The swinging guard in front of a titration cell needs a top. Dimensions are from the machine's centre line (x, right positive) and the turntable's axis (y, back positive).

- It closes a bent wall of smoked, see-through acrylic, 3 mm thick. The wall's outer faces are at x = -64 and y = -140, and its front corners have an outside radius of 26 mm. It has no right side: it turns back by 70 degrees round the right front corner and ends there, at y = -121.5. On the right the guard may reach x = 50; a fixed hood begins at 50.5.
- Behind it is a steel wall at y = -30, from x = -50 to 50. The plastic side panel's front is at y = -28.5 out to x = -59.5, then slopes back to y = -16.5 at x = -70.
- A magnet of 16 x 8 x 6 mm must hang under its rear edge and touch the steel wall; it pulls with 4 N.
- The cell must be visible from above.
- 100 a year.

The wall is acrylic, so the lid is too: it cements to the wall without screws and lets people see the cell. A 3 mm sheet matches the wall. It is held at the left and the front only; its right and rear edges are free. It is still stiff enough for the magnet, which pulls level, along the sheet: 4 N at 4.5 mm below the sheet's middle bend it with 18 N mm, or 0.75 MPa over the magnet's 16 mm.

The outline follows the wall's outer faces at x = -64 and y = -140, and on the right it runs out to x = 50, with 26 mm radii at both front corners. The rear edge stops at y = -30.5. That leaves 0.5 mm to the steel, so the magnet closes the guard and not the plastic edge.

At the rear left the side panel slopes away, and a straight edge would leave a gap. There the outline runs back from x = -60 to y = -25.5 at x = -64, following the slope.

Everything is flat, so the laser cuts it in one pass. The magnet is glued on, and the lid needs no holes.

The part in FreeCAD (millimetres):

```python
"""Guard lid."""

import FreeCAD as App
import Part
from FreeCAD import Vector

SKIN = 1.5
FACE_Y = -30
PANEL_FLAT = 59.5
PANEL_FRONT = FACE_Y + SKIN
ACRYLIC = 3
GUARD_X = (-64, 50)
GUARD_Y = -140
GUARD_R = 26

(left, right), back = GUARD_X, FACE_Y - 0.5
corners = [(left, GUARD_Y), (right, GUARD_Y), (right, back), (-PANEL_FLAT - 0.5, back), (left, PANEL_FRONT + 3)]
outline = Part.makePolygon([Vector(x, y, 0) for x, y in corners + corners[:1]])
lid = Part.Face(outline).extrude(Vector(0, 0, ACRYLIC))

front_edges = [
    e for e in lid.Edges
    if abs(e.CenterOfMass.y - GUARD_Y) < 0.01 and abs(e.CenterOfMass.z - ACRYLIC / 2) < 0.01
]
lid = lid.makeFillet(GUARD_R, front_edges)

result = lid
Part.show(result)
```
